A solar panel forms the lid of a robot's equipment box. In full sun its back gets hot, directly above a lead battery. A light barrier is wanted under the lid's metal frame.

Coordinates are from the centre of the frame's flat underside, x across and y forward.

- The frame's opening reaches x ±182, y ±140. Behind y −55 it narrows to x ±150.
- The lid's seal lies outside x ±208 and outside y −171.5 to 165.5. Keep off it.
- Brackets are screwed to the frame, each 33 × 22 mm. Their centres are x ±178.7, y −90, and x 134.5 and −165.5, y 151.5. They must stay removable.
- The panel's two leads come down at x −134 to −124, between y −112 and −140, then run right to a 19 mm square tie base at (−70, −161).
- The lid opens by hand, so the barrier must hold itself up and add little weight. Twenty are needed a year.

Heat reaches the battery from the panel by warm air and by radiation, so the barrier should insulate and also radiate little. Self-adhesive foam, 6 mm thick with a foil face, does both. The foil faces down toward the battery, with air below it.

The sheet is 388 × 312 mm, from y −150 to 162. Apart from the cut-outs, it covers the frame's opening and overlaps it by at least 10 mm on each edge, which gives the adhesive a continuous rim. It stops short of the lid's seal and of the tie base.

Each bracket gets a notch 2 mm clear all round, open to the nearest edge, so it can be removed without peeling the foam. A notch 56 mm wide and 38 mm deep in the rear edge lets the leads down and across to their tie. It bares about 56 × 28 mm of the frame's opening, and each front bracket's notch bares a slit up to 1.5 mm wide.

The outline is cut flat from sheet, with rounded corners that resist tearing. It needs no screws.

The model, in CadQuery:

```python
"""Heat shield. Stuck under the lid frame with its foil down, and notched for the brackets and the panel's leads.

z = 0 is the foil face, 6 mm below the frame's underside.
"""

import cadquery as cq

SIDES = (1, -1)  # right, left
NYLON_T = 1.6
DECK_Z = 233
BOX_HALF, BOX_H, BOX_T = 215, 106, 3
BOX_FRONT = 172.5
RIM_Z = DECK_Z + BOX_H
GASKET_T = 6
GASKET_SQUEEZE = 2
SHIELD_T, SHIELD_HALF, SHIELD_REAR, SHIELD_FRONT = 6, 194, -150, 162  # foil-faced foam between the hot panel and the battery
LID_Z = RIM_Z + GASKET_T - GASKET_SQUEEZE
ANGLE_T = 2
ANGLE_W = 22
ANGLE_FOOT = 33
STAY_DROP = 15
STAY_T = 2
STAY_PLAY = 0.5
BUSH_COLLAR = 3
BUSH_NECK = STAY_T + STAY_PLAY
SLIDER_L = 10
STAY_X = BOX_HALF - BOX_T - SLIDER_L - NYLON_T - STAY_T / 2
STAY_EYE = cq.Vector(STAY_X, -90, LID_Z - STAY_DROP)
STAY_ANGLE_X = STAY_X - BUSH_NECK / 2 - BUSH_COLLAR
LATCH_X = 150
LATCH_L = 20
HOOK_T = 2
KEEPER_XS = [s * LATCH_X + ANGLE_T / 2 for s in SIDES]
KEEPER_Y = BOX_FRONT - LATCH_L - HOOK_T / 2
JUNCTION_X = -120

notch = (ANGLE_FOOT + 4, ANGLE_W + 4)
notches = (
    cq.Workplane("XY")
    .pushPoints(
        [(s * (STAY_ANGLE_X - ANGLE_FOOT / 2), STAY_EYE.y) for s in SIDES]
        + [(x - ANGLE_FOOT / 2, KEEPER_Y) for x in KEEPER_XS]
    )
    .rect(*notch)
    .extrude(SHIELD_T)
    .edges("|Z")
    .fillet(2)
)
junction = (
    cq.Workplane("XY")
    .center(JUNCTION_X + 8, SHIELD_REAR)
    .rect(56, 76)
    .extrude(SHIELD_T)
    .edges("|Z")
    .fillet(6)
)
shield = (
    cq.Workplane("XY")
    .center(0, (SHIELD_REAR + SHIELD_FRONT) / 2)
    .rect(2 * SHIELD_HALF, SHIELD_FRONT - SHIELD_REAR)
    .extrude(SHIELD_T)
    .edges("|Z")
    .fillet(6)
    .cut(notches)
    .cut(junction)
)

result = shield
```
